This part alone closes all the wells of a 96-well PCR plate, on the bench and under a cycler's lid. It is reused.

- Datum: centre of well A1, at rim height. Wells lie at 9 mm, 12 along and 8 across.
- Mouths: bore 5.5 ±0.1 mm; rims up to 7 mm outside, level within 0.1 mm.
- The plate's edges lie 14.38 mm (short side) and 11.24 mm (long side) outside A1, and likewise at H12. Keep 3 mm inside them.
- At most 3.5 mm above the rims; at most 60 µl taken from a well.
- Flat lid above: 300 N cold, height then fixed, 105 °C. Hot wells push back with up to 0.15 MPa.
- Without a lid it must stay sealed by itself.
- Peeled off by gloved hand with 10 N at most; must show which way round it goes.
- -80 to 121 °C, bleach, ethanol, steam.
- 100,000 a year.

Staying sealed without a lid calls for a grip in each bore, so 96 solid plugs hang from a 1 mm sheet. Each has a short band, 5.76 to 5.71 mm across, for a squeeze of 0.21 to 0.26 mm in a nominal bore. The nose narrows to 3 mm to find the mouth. Plugs 2 mm long take about 40 µl.

Round each root a 7.5 mm pad lands on the rim. The dish above is flat over the rim, so the lid presses through 2.7 mm of solid rubber. Between pads the sheet stays thin and folds, releasing one column of eight at a time from the tabs on the short sides. A cut corner at H1 shows the orientation.

Silicone bears the heat, cold and cleaning. It is compression-moulded between two plates that part at the sheet's lower edge, which keeps flash off the bands. Every plug and pad widens towards the sheet, so it pulls out straight.

The part in CadQuery (millimetres):

```python
"""Mat, plugs down. Origin: centre of the mat, at the plugs' tips; the datum, well A1 at rim height, is at (-49.5, 31.5, 2)."""

from math import radians, sqrt, tan
import cadquery as cq

PITCH = 9
COLUMNS = 12
ROWS = 8
LENGTH = 114
WIDTH = 76.5
SHEET = 1
CORNER_R = 1.5
KEY = 6  # cut corner that marks H1
EDGE_R = 0.3
TAB_OUT = 3
TAB_WIDTH = 25
TAB_R = 0.8
TAB_ROOT_R = 0.5
OVER_TABS = LENGTH + 2 * TAB_OUT
WELL_BORE = 5.5  # mouth of a 0.2 ml PCR well
INTERFERENCE = 0.3  # on the diameter; the band presses with 0.3 MPa against 0.12 in a hot well
PLUG_D = WELL_BORE + INTERFERENCE
PLUG_LENGTH = 2  # below the flange; leaves air over a full well
BAND = 0.5  # short, so that it drives little air into the well
BAND_DRAFT = 5
ROOT_BLEND = 0.25  # along band and flange, R0.2 at its tightest; wedges into the well's mouth under the lid
TIP_D = 3
NOSE_ANGLE = 30  # lead-in from the axis, rounded off into the flat tip
FLANGE_D = 7.5  # solid pad between the lid and the well's rim
FLANGE = 1.8  # height
FLANGE_DRAFT = 5  # at its edge
FLANGE_FOOT_D = 8.8  # its side flares into the sheet, which folds there in the peel
UNDERSIDE = PLUG_LENGTH + FLANGE
HEIGHT = UNDERSIDE + SHEET
DISH_D = 7.5
DISH_STEP = 0.1  # the lid closes it and then bears straight over the rim
BOWL_D = 4.5
BOWL_DEPTH = 0.5  # below the ring
BOWL_BLEND_R = 2


def band_r(below_flange):
    return PLUG_D / 2 - below_flange * tan(radians(BAND_DRAFT))


def plug():
    nose = PLUG_LENGTH - BAND
    tip = (TIP_D / 2, 0)
    tip_corner = (band_r(BAND) - nose * tan(radians(NOSE_ANGLE)), 0)
    shoulder = (band_r(BAND), nose)
    band_top = (band_r(ROOT_BLEND), PLUG_LENGTH - ROOT_BLEND)
    root_corner = (PLUG_D / 2, PLUG_LENGTH)
    land = (PLUG_D / 2 + ROOT_BLEND, PLUG_LENGTH)
    edge = (FLANGE_D / 2, PLUG_LENGTH)  # the outside edges at shoulder and flange have no blend
    foot_corner = (FLANGE_D / 2 + FLANGE * tan(radians(FLANGE_DRAFT)), UNDERSIDE)
    foot = (FLANGE_FOOT_D / 2, UNDERSIDE)
    return (
        cq.Workplane("XZ")
        .moveTo(0, 0)
        .lineTo(*tip)
        .bezier([tip_corner, shoulder], includeCurrent=True)
        .lineTo(*band_top)
        .bezier([root_corner, land], includeCurrent=True)
        .lineTo(*edge)
        .bezier([foot_corner, foot], includeCurrent=True)
        .lineTo(0, UNDERSIDE)
        .close()
        .revolve(360, (0, 0, 0), (0, 1, 0))
    )


def dimple():
    ring = HEIGHT - DISH_STEP
    bottom = (0, ring - BOWL_DEPTH)
    bowl_r = ((BOWL_D / 2) ** 2 + BOWL_DEPTH**2) / (2 * BOWL_DEPTH)
    bowl_z = bottom[1] + bowl_r  # centre of the bowl's sphere
    # the blend's arc touches the ring from below and the bowl from outside
    reach = bowl_r + BOWL_BLEND_R
    drop = bowl_z - (ring - BOWL_BLEND_R)
    blend_x = sqrt(reach**2 - drop**2)
    blend_end = (blend_x * bowl_r / reach, bowl_z - drop * bowl_r / reach)
    return (
        cq.Workplane("XZ")
        .moveTo(0, HEIGHT)
        .lineTo(DISH_D / 2, HEIGHT)
        .lineTo(DISH_D / 2 - DISH_STEP, ring)
        .lineTo(blend_x, ring)
        .tangentArcPoint(blend_end, relative=False)
        .tangentArcPoint(bottom, relative=False)
        .close()
        .revolve(360, (0, 0, 0), (0, 1, 0))
    )


def sheet():
    plane = cq.Workplane("XY", origin=(0, 0, UNDERSIDE))
    tabs = plane.rect(OVER_TABS, TAB_WIDTH).extrude(SHEET)
    tab_roots = cq.selectors.BoxSelector(
        (-LENGTH / 2 - 1, -TAB_WIDTH / 2 - 1, 0),
        (LENGTH / 2 + 1, TAB_WIDTH / 2 + 1, HEIGHT + 1),
    )
    return (
        cq.Workplane("XY", origin=(0, 0, UNDERSIDE))
        .rect(LENGTH, WIDTH)
        .extrude(SHEET)
        .edges("|Z and <X and <Y")
        .chamfer(KEY)
        .edges("|Z and (>X or >Y)")
        .fillet(CORNER_R)
        .union(tabs)
        .edges("|Z")
        .edges(tab_roots)
        .fillet(TAB_ROOT_R)
        .edges("|Z and (<X or >X)")
        .fillet(TAB_R)
        .faces(">Z")
        .edges()
        .fillet(EDGE_R)
    )


one_plug, one_dimple = plug().val(), dimple().val()
wells = cq.Workplane("XY").rarray(PITCH, PITCH, COLUMNS, ROWS)
plugs = wells.eachpoint(lambda loc: one_plug.moved(loc))
dimples = wells.eachpoint(lambda loc: one_dimple.moved(loc))

result = sheet().union(plugs).cut(dimples)
```
